The lower half of a sealed camera housing, this tub sits on a flat plate and stands sun, rain to IP54 and changes of temperature; take the plate's top as z = 0 and the middle of its four M4 threads, at (±82, ±34) mm, as origin, with the lenses looking toward −y. Those screws also clamp a camera tray at z 22, up to 178 mm wide, with about 1.5 kg on it and shocks of 3 g. A lid, 224 mm wide and reaching back to y 131, meets the tub on a seam at z 76 above the origin, rising 8° toward the front, and is screwed from below at (±96, 116) into posts that end at z 58; a window frame slips over the open front, whose edge leans 13° forward from y −89 at z 0, and is screwed from below at (±70, −80), a 4 mm cable with a 9 mm bung enters at (97, 18), two pressure vents need 4 mm holes, and 100 are needed a year.

A mould is dear for 100 a year. I accept it because the seam must fit the lid every time, and moulded ASA is tight and stands sunlight. Walls are 2.5 mm; the sides have 2.5° of draft and the rear 1°.

Four hollow columns rise 19.5 mm from the floor to the camera tray, 22 mm above the plate. The long screws pass through them into the plate, so tray, tub and plate are clamped in one stack and the floor doesn't carry the cameras.

The seam has a rebate of half the wall, 2.2 mm deep, for a tongue on the lid and a bead of sealant. The lid's screws go up wells from below, so no screw head collects rain on top. Two short posts take the window frame's screws. The holes of these screws and of the lid's run through into the housing, so sealant goes under their heads too.

The front is left open for the window frame, whose collar slips over tub and lid on a bead of sealant; without it, rain would creep in behind the frame. The vent holes are drilled in the flanks near the rear, just under the seam.

The model, in FreeCAD:

```python
"""Head tub. The plate's top is at z = 105 here, not 0; x and y are as in the brief."""

import math
import FreeCAD as App
import Part
from FreeCAD import Vector

CLEAR = {2.5: 2.9, 3: 3.4, 4: 4.5, 5: 5.5, 6: 6.6}
TAPPING_PILOT = 2.3
MOULD_DRAFT = 1
BOTH = (-1, 1)
UP, DOWN = Vector(0, 0, 1), Vector(0, 0, -1)


def corners(x, y):
    return [(i * x, j * y) for j in BOTH for i in BOTH]


def holes(z, way, points, d, depth):
    """Plain holes that start at height z and run up or down."""
    return [Part.makeCylinder(d / 2, depth, Vector(x, y, z), way) for x, y in points]


def drafted(z, way, points, d, height):
    """Bosses or wells of a moulding: d at height z, and wider along the way that they run."""
    wide = d / 2 + height * math.tan(math.radians(MOULD_DRAFT))
    return [Part.makeCone(d / 2, wide, height, Vector(x, y, z), way) for x, y in points]


def facing(heading, rise):
    h, r = math.radians(heading), math.radians(rise)
    return Vector(math.cos(h) * math.cos(r), math.sin(h) * math.cos(r), math.sin(r))


def behind(facet, offset=0):
    """A large block behind a facet, with its front moved by offset the way the facet faces."""
    block = Part.makeBox(2000, 2000, 2000, Vector(-1000, -1000, offset - 2000))
    block.Placement = App.Placement(Vector(*facet[:3]), App.Rotation(UP, facing(*facet[3:])))
    return block


def both_sides(facets):
    return [*facets, *((-x, y, z, 180 - heading, rise) for x, y, z, heading, rise in facets if x)]


def faceted(facets, radius, inset=0):
    """A body with rounded edges between facets (x, y, z, heading, rise): a point of each and the way it faces.
    inset gives the room inside a wall."""
    body = Part.makeBox(600, 600, 600, Vector(-300, -300, -300))
    for facet in facets:
        body = body.common(behind(facet, -inset))
    body = body.Solids[0]
    return body.makeFillet(radius - inset, body.Edges)


SHAFT_BORE = 9
HEAD_Z = 105
CABLE_WAY = (97, 18)  # x, y of the hole in the head's floor
SLED_SCREWS = corners(82, 34)
SLED_Z = 127
HEAD_WALL, HEAD_EDGE = 2.5, 9
HEAD_SEAM = (0, 0, 181, 90, 82)
HEAD_NOSE = (0, -170, HEAD_Z, -90, 0)
HEAD_SIDE, HEAD_BACK = (112, 0, 181), (0, 131, 162.6)  # on the seam
TUB = both_sides([(0, 0, HEAD_Z, 0, -90), (*HEAD_SIDE, 0, -2.5), (*HEAD_BACK, 90, -MOULD_DRAFT), (0, 0, 260, 0, 90), HEAD_NOSE])
FACE = (0, -112, 170, -90, -13)
BEZEL_LIP = 5
FACE_T = 3
LID_SCREWS, BEZEL_SCREWS, LID_SCREW_Z = [(s * 96, 116) for s in BOTH], [(s * 70, -80) for s in BOTH], 163
BREATHER, BREATHER_HOLE = (96, 161), 4  # y and z, under the seam


def tub_form(inset):
    form = faceted(TUB, HEAD_EDGE, inset)
    form = form.common(behind(HEAD_SEAM))
    return form.common(behind(FACE, -BEZEL_LIP - FACE_T))


def tub_wells():
    return drafted(LID_SCREW_Z - 3, DOWN, LID_SCREWS, 7, LID_SCREW_Z)


def moulded_tub():
    rebate = tub_form(HEAD_WALL / 2).cut(behind(HEAD_SEAM, -2.2))  # a rebate for the lid
    room = rebate.fuse(tub_form(HEAD_WALL)).removeSplitter()
    for z, points, d in ((SLED_Z, SLED_SCREWS, 10), (LID_SCREW_Z, LID_SCREWS, 10.5), (HEAD_Z + 13, BEZEL_SCREWS, 6)):
        for boss in drafted(z, DOWN, points, d, z - HEAD_Z):
            room = room.cut(boss)
    tub = tub_form(0).cut(room)
    for tool in (
        *tub_wells(),
        *drafted(HEAD_Z, UP, SLED_SCREWS, CLEAR[4], SLED_Z - HEAD_Z),
        *holes(LID_SCREW_Z, DOWN, LID_SCREWS, CLEAR[3], 3),
        *holes(HEAD_Z + 13, DOWN, BEZEL_SCREWS, TAPPING_PILOT, 13),
        *holes(HEAD_Z, UP, [CABLE_WAY], SHAFT_BORE, 6),
    ):
        tub = tub.cut(tool)
    return tub


def breather_places():
    """The middle of each breather hole on its flank, and the way the flank faces."""
    places = []
    for x, _, z, heading, rise in both_sides([TUB[1]]):
        normal = facing(heading, rise)
        x -= (BREATHER[1] - z) * normal.z / normal.x
        places.append((Vector(x, *BREATHER), normal))
    return places


tub = moulded_tub()
for point, normal in breather_places():
    tub = tub.cut(Part.makeCylinder(BREATHER_HOLE / 2, 3 * HEAD_WALL, point - normal * (1.5 * HEAD_WALL), normal))

result = tub.removeSplitter()
Part.show(result)
```
